At the head of a rover's mast, a square steel tube of 60 × 60 × 2 mm ends 75 mm below the boom's pivot, and its thin walls would lean out of square when the boom is pushed sideways: 200 N at the tool's point, 1.30 m forward and up to 1.6 m below the pivot, gives 260 N m of twist and up to 320 N m of roll. Two 8 mm steel cheeks rise from the tube's end with their inner faces 20 mm either side of its centre, and the 28 mm pivot sleeve is fitted through them afterwards. The end must be closed against rain and held square on 20 masts a year; the tube breathes at its foot.

An open square tube racks into a diamond under twist. A plate joined to the front and back walls, and through the cheeks to the side walls, resists that in its own plane, where even thin steel is stiff. So 3 mm of S235 is enough, and it welds to the tube and cheeks without special care.

The plate is 39.7 mm wide, which leaves 0.3 mm in the 40 mm between the cheeks, enough to drop it in and close enough to weld. In the other direction it is 58 mm on a 60 mm tube. The 1 mm ledge at front and back gives the fillet weld somewhere to sit.

It is laser-cut with 1 mm corners and tumbled. It goes in before the pivot sleeve, while the torch can still reach from above. The weld runs all round and so shuts out rain as well, and the opening at the mast's foot lets hot air escape during welding.

CAD program (build123d, mm):

```python
"""Mast cap."""

from build123d import *

BOX = 60
MAST_WALL = 2
CHEEK_T = 8
WEB_T = 3
MAST_CAP_PLAY = 0.3


def block(w, h, start, end, r=0, at=(0, 0), mode=Mode.ADD):
    with BuildSketch(Plane.XY.offset(start), mode=Mode.PRIVATE) as flat:
        with Locations(at):
            RectangleRounded(w, h, r) if r else Rectangle(w, h)
    extrude(flat.sketch, end - start, mode=mode)


with BuildPart() as cap:
    block(BOX - 2 * (MAST_WALL + CHEEK_T) - MAST_CAP_PLAY, BOX - MAST_WALL, 0, WEB_T, 1)

result = cap.part
```
